A kitchen cabinet's worktop slides 250 mm forward on the base. This part, one at each end of the base, keeps it straight. 600 a year.

Datum: x outward from the cabinet's centreline, y rearward from mid-depth, z up from the top of the base's rails.
- Side rail: inner face x = 467, top z = 0.
- Legs: x = 441 to 491, from y = ±255 to the base's ends at ±295, tops at z = 0.
- Dust panel below: upper face z = -25.5.
- The worktop's end rail slides past with its inner face at x = 473. Its rear rail passes over through a notch, x = 451 to 473 and 13 high; that rail's rear face is at y = 288.5 when closed.
- A 50 N pull at one end of the worktop, fully out, puts about 75 N sideways on the part.
- Must slide easily in a steamy kitchen.

The sideways force falls as the guided length grows, so I run the guide along nearly the whole base, 586 mm. With the worktop out, its rear end is at y = 38.5 and 331 mm is still guided. A guide that stopped between the legs would leave 293.

The head is 20 x 12 mm and ends at x = 472, which leaves 1 mm to the end rail, and 1 mm all round in the notch. It passes over the legs and laps 5 mm on to the side rail. Below it a web 15 mm thick drops 25.5 mm to the dust panel and fits between the legs, 509 mm long. So the guide is glued on two faces, against the rail and on the panel, and the side load doesn't hang on a narrow strip.

Maple wears well. It is sawn, rebated and notched, then waxed instead of varnished, because it is a sliding face.

The part in CadQuery (millimetres):

```python
"""Top guide. Rebated over the side rail and notched over the legs, it guides the worktop along the base's whole depth.
Here z is measured from the floor, so the tops of the base's rails are at z = 751."""

import cadquery as cq

HALF = 491
DEPTH = 590
BASE_TOP = 751
LEG = 40
RAIL_T = 24
RAIL_H = 46
DIVIDER_H = 32
HEAD = BASE_TOP - RAIL_H
SIDE_L = DEPTH - 2 * LEG
FLOOR_T = 9
DUST_Z = HEAD + (DIVIDER_H - FLOOR_T) / 2
UNDER_W = 994
UNDER_RAIL = 24
END_X = (UNDER_W - UNDER_RAIL) / 2
SLIDE_W, SLIDE_H, SLIDE_PLAY = 20, 12, 1  # guides on the base, inside the underframe's ends
SLIDE_X = END_X - UNDER_RAIL / 2 - SLIDE_PLAY

inner_x = SLIDE_X - SLIDE_W
bottom_z = DUST_Z + FLOOR_T

lower = cq.Workplane("XY", origin=(inner_x, 0, bottom_z)).box(
    HALF - RAIL_T - inner_x, SIDE_L - 1, BASE_TOP - bottom_z, centered=(False, True, False)
)

result = (
    cq.Workplane("XY", origin=(inner_x, 0, BASE_TOP))
    .box(SLIDE_W, DEPTH - 4, SLIDE_H, centered=(False, True, False))
    .union(lower)
)
```
